This piece closes the underside of a small walking figure and ties its skin to its motor. Take the centre of its underside as the datum, with x to the side and y to the rear. The skin is a round shell, 78 mm across and 0.25 mm thick, with four tabs at 45, 135, 225 and 315°, each 6 mm wide with a 7.6 mm leaf that folds inward underneath. The motor stands on top with two tabs, 5 × 0.5 mm, at y = −15.3 and y = 25 mm; winding loads each with 2 N, up or down. Two legs pass through, at x = ±10.3 to ±22.2 mm and 16.6 mm wide in y; they swing 3 mm fore and aft, and reach x = ±24.25 mm while they are fitted. Stay within a radius of 44 mm. Yearly need: 30,000, for dry rooms.

The base has to hold the shell round, hang on two motor tabs and still have two large holes in it. I draw it from 0.4 mm DC01 and paint it. A rim 3.3 mm high stiffens the edge and surrounds the shell, with 0.5 mm between them.

At each shell tab a seat 7.6 mm wide is pressed up by 0.45 mm. The shell stands on its top, and the folded leaf lies in the hollow below, which takes up most of its thickness and spring-back. The slots there are 6.5 × 0.85 mm.

The leg openings run from x = 9.5 to 24.4 mm and 15.3 mm each way in y. A leg needs 8.3 mm plus 3 mm of swing, so it stays 4 mm clear. Each opening also has a narrower notch out to 27.3 mm. The motor's slots are 5.2 × 0.7 mm, 0.1 mm clear all round. A shallow 7 mm dimple sits ahead of the centre.

The model, in build123d:

```python
"""Base."""

from math import radians, sin, tan
from typing import NamedTuple
from build123d import *

TIN = 0.25  # gauge of the shell, face, leg covers and shoes
BASE_T = 0.4  # gauge of the base, which carries the body on the motor's two tabs
FOLD_R = 0.2  # inside radius of a folded tin tab


class Tab(NamedTuple):
    """A tab: its stem goes through a slot, and its round-tipped leaf is folded over by the angle."""
    width: float
    stem: float
    leaf: float
    angle: float = 90
    t: float = TIN
    r: float = FOLD_R

    @property
    def length(self):
        return self.stem + radians(self.angle) * (self.r + self.t / 2) + self.leaf

    @property
    def tip_r(self):
        return min(self.width / 2 - 0.1, self.leaf - 0.3)


SHELL_R = 39
BASE_R = 39.9
RIM_H = 3.3
RIM_BEND = 0.9
SEAT_H, SEAT_W, SEAT_FROM = 0.45, 7.6, 29.5  # four pressed seats take the shell's tabs
SEAT_ANGLES = (45, 135, 225, 315)
SHELL_TAB = Tab(6, BASE_T - FOLD_R, 7.6, 87)  # its long leaf springs back 3 degrees
OPENING_X, OPENING_Y, NOTCH_X, NOTCH_Y = (9.5, 24.4), 15.3, 27.3, 5.3
DIMPLE_D, DIMPLE_Y, DIMPLE_H = 7, -6, 0.3
SLOT_PLAY = 0.25  # a side, round a tab
FRAME_T = 0.5
FRAME_Y = (-15.3, 25)
FOOT = Tab(5, BASE_T - FOLD_R, 3.6, 90, FRAME_T)


def rounded(corners):
    """A flat outline through (x, y, corner radius)."""
    points, rounds = [Vector(c[:2]) for c in corners], []
    for k, corner in enumerate(corners):
        at = points[k]
        a, b = (points[k - 1] - at).normalized(), (points[(k + 1) % len(points)] - at).normalized()
        half = radians(a.get_angle(b)) / 2
        r = corner[2] if len(corner) > 2 else 0
        rounds.append((at + a * (r / tan(half)), at + (a + b).normalized() * (r / sin(half) - r) if r else None, at + b * (r / tan(half))))
    with BuildSketch() as sketch:
        with BuildLine():
            for (_, _, last), (start, middle, end) in zip(rounds[-1:] + rounds, rounds):
                if (start - last).length > 1e-4:
                    Line(last, start)
                if middle is not None:
                    ThreePointArc(start, middle, end)
        make_face()
    return sketch.sketch


def pad(length, width, corner, height):
    """An emboss: a flat top of these sizes at that height, with walls of 45 degrees."""
    with BuildPart() as raised:
        with BuildSketch():
            RectangleRounded(length + 2 * height, width + 2 * height, corner + height)
        extrude(amount=height, taper=45)
    return raised.part


def base_form(inset, top):
    """The base's solid form, with the seats and the dimple pressed up into it."""
    with BuildPart() as form:
        with Locations((0, 0, inset)):
            Cylinder(BASE_R - inset, top - inset, align=(Align.CENTER, Align.CENTER, Align.MIN))
        fillet(form.edges().sort_by(Axis.Z)[0], RIM_BEND - inset)
        with Locations([Rot(0, 0, angle) * Pos(BASE_R, 0, inset) for angle in SEAT_ANGLES]):
            add(pad(2 * (BASE_R - SEAT_FROM) + inset, SEAT_W + inset, SEAT_W / 2 - 0.1, SEAT_H), mode=Mode.SUBTRACT)
        with Locations((0, DIMPLE_Y, inset)):
            Cone(DIMPLE_D / 2 + 2 * DIMPLE_H, DIMPLE_D / 2, DIMPLE_H, align=(Align.CENTER, Align.CENTER, Align.MIN), mode=Mode.SUBTRACT)
    return form.part


def base_holes():
    """Outlines of the two leg openings, the slots for the shell's tabs and those for the motor's."""
    half = [(OPENING_X[0], OPENING_Y, 0.6), (OPENING_X[1], OPENING_Y, 0.6), (OPENING_X[1], NOTCH_Y, 0.3), (NOTCH_X, NOTCH_Y, 0.4)]
    opening = half + [(x, -y, r) for x, y, r in reversed(half)]
    holes = [opening, [(-x, y, r) for x, y, r in opening]]
    across, along = (SHELL_R - 0.7, SHELL_R + 0.15), SHELL_TAB.width / 2 + SLOT_PLAY
    slot = [Vector(across[0], -along), Vector(across[1], -along), Vector(across[1], along), Vector(across[0], along)]
    holes += [[(p.X, p.Y, 0.2) for p in (q.rotate(Axis.Z, angle) for q in slot)] for angle in SEAT_ANGLES]
    wide, thick = FOOT.width / 2 + 0.1, FRAME_T / 2 + 0.1
    return holes + [[(i * wide, y + j * thick, 0.15) for i, j in ((-1, -1), (1, -1), (1, 1), (-1, 1))] for y in FRAME_Y]


with BuildPart() as base:
    add(base_form(0, RIM_H))
    add(base_form(BASE_T, RIM_H + 1), mode=Mode.SUBTRACT)
    with BuildSketch():
        for hole in base_holes():
            add(rounded(hole))
    extrude(amount=RIM_H, mode=Mode.SUBTRACT)

result = base.part
```
